The lower end of a 5 bar air actuator must be closed for good over its caged springs, guide and seal the piston tube, and carry the actuator on its frame. From the frame's top face, the barrel (104 mm outside, 101 inside) ends at +6; a spring cup with a 94 mm flange stands at +17, where a 41 mm collar on the 28 mm piston tube also lands to end the stroke. The frame offers a 46 mm centring hole and four 9 mm holes for M8 screws on a 78 mm circle, through a 7 mm plate, while a plastic guide bush with an M36x1.5 thread comes in from below under a rubber rod seal, 33.5 mm outside and 5 high; springs and air together press down with up to 6.6 kN, the hall is wet, and 1,800 are made a year.

Nobody may release the springs, so the floor is welded to the barrel. That rules out rubber near the seam beforehand. The pocket for the rod seal therefore opens downward, and seal and bush go in once the weld is cold.

I turn it from 304 bar. Pilot, thread and pocket are cut in one chucking, which keeps the tube's guide in line with the frame. The chuck holds the 96 mm spring seat meanwhile.

A plug of 100.9 mm, 3 mm high, centres the floor in the barrel and backs the weld. With the barrel's edge broken, the butt is 1.3 mm wide, and even all 6600 N would load it with only 6600 / (π × 102.7 × 1.3) = 16 N/mm².

The collar is wider than the seal's pocket, 41 against 33.5 mm, so it lands on solid metal. The plate is 17 mm thick. The four M8 holes end about 2 mm below its upper face, so they let no air out.

CAD program (FreeCAD, mm):

```python
"""Actuator floor."""

import FreeCAD as App
import Part
from FreeCAD import Vector
from math import cos, pi, radians, sin, tan

SLIP = 0.1
RUN = 0.2
EDGE = 0.5
CROSS = (0, 90, 180, 270)
FINE_PITCH = 1.5
M8 = 8
M8_CORE = 6.8
M8_DEPTH, M8_DRILLED, DRILL_POINT = 11, 13.5, 140  # blind holes
ACTUATOR_D = 104
ACTUATOR_ROUND = 4
ACTUATOR_Z = 396
BASE_TOP_Z = 413
FOOT_SEAM_Z = 402
WELD_LIP = 3
BARREL_MOUTH_D = 101
ACTUATOR_CIRCLE, PILOT_D, PILOT_Z = 78, 46, 390
PISTON_TUBE_D = 28
ROD_SEAL_D, ROD_SEAL_H = 33.5, 5
BUSH_THREAD_D = 36
BUSH_TAPPED = 12
BUSH_LENGTH = 15.5
BUSH_ROOM = BASE_TOP_Z - PILOT_Z
CUP_FLANGE_D = 94
AXIS = Vector(0, 0, 1)
FLIP = App.Rotation(Vector(1, 0, 0), 180)


def outline(points, datum=0):
    """A half section through (radius, height), with the height datum at its origin."""
    corners = [Vector(r, 0, z - datum) for r, z in points]
    return Part.Face(Part.makePolygon(corners + corners[:1]))


def blind_hole(d, depth, core, drilled):
    """A thread from z = 0 down, with its chamfer, and the core hole and the drill's point under it."""
    point = core / 2 / tan(radians(DRILL_POINT / 2))
    return outline([
        (0, 0), (d / 2 + RUN, 0), (d / 2, -RUN), (d / 2, -depth), (core / 2, -depth),
        (core / 2, -drilled), (0, -drilled - point)]).revolve(Vector(), AXIS, 360)


def polar(r, angle, z=0):
    return Vector(r * cos(radians(angle)), r * sin(radians(angle)), z)


def bush_room(seat):
    """The half section of the room for the bush and its rod seal, from the height of the seat upward."""
    thread, core, pocket, lip = BUSH_THREAD_D / 2, (BUSH_THREAD_D - FINE_PITCH) / 2, ROD_SEAL_D / 2, PISTON_TUBE_D / 2 + EDGE
    floor = BUSH_LENGTH + ROD_SEAL_H + EDGE
    return outline([
        (0, 0), (thread + EDGE, 0), (thread, EDGE), (thread, BUSH_TAPPED), (core, BUSH_TAPPED), (core, BUSH_LENGTH - 1), (pocket, BUSH_LENGTH),
        (pocket, floor), (lip, floor), (lip, BUSH_ROOM), (0, BUSH_ROOM)], -seat)


# It shuts the actuator over spring and pistons, with a weld that lies far from their seals and is ground flush
datum, outer, plug, pilot, seat = ACTUATOR_Z, ACTUATOR_D / 2, (BARREL_MOUTH_D - SLIP) / 2, (PILOT_D - SLIP) / 2, CUP_FLANGE_D / 2 + 1
lip_z = FOOT_SEAM_Z + WELD_LIP
part = outline([
    (0, PILOT_Z), (pilot - EDGE, PILOT_Z), (pilot, PILOT_Z + EDGE), (pilot, datum), (outer, datum), (outer, FOOT_SEAM_Z), (plug, FOOT_SEAM_Z),
    (plug, lip_z - EDGE), (plug - EDGE, lip_z), (seat, lip_z), (seat, BASE_TOP_Z - EDGE), (seat - EDGE, BASE_TOP_Z), (0, BASE_TOP_Z)],
    datum).revolve(Vector(), AXIS, 360)
rim = [e for e in part.Edges if abs(e.Length - 2 * pi * outer) < 0.01 and abs(e.CenterOfMass.z) < 0.01]
part = part.makeFillet(ACTUATOR_ROUND, rim)

part = part.cut(bush_room(PILOT_Z - datum).revolve(Vector(), AXIS, 360))
hole = blind_hole(M8, M8_DEPTH, M8_CORE, M8_DRILLED)
for a in CROSS:
    place = App.Placement(polar(ACTUATOR_CIRCLE / 2, a), FLIP)
    part = part.cut(hole.transformed(place.toMatrix()))

result = part
Part.show(result)
```
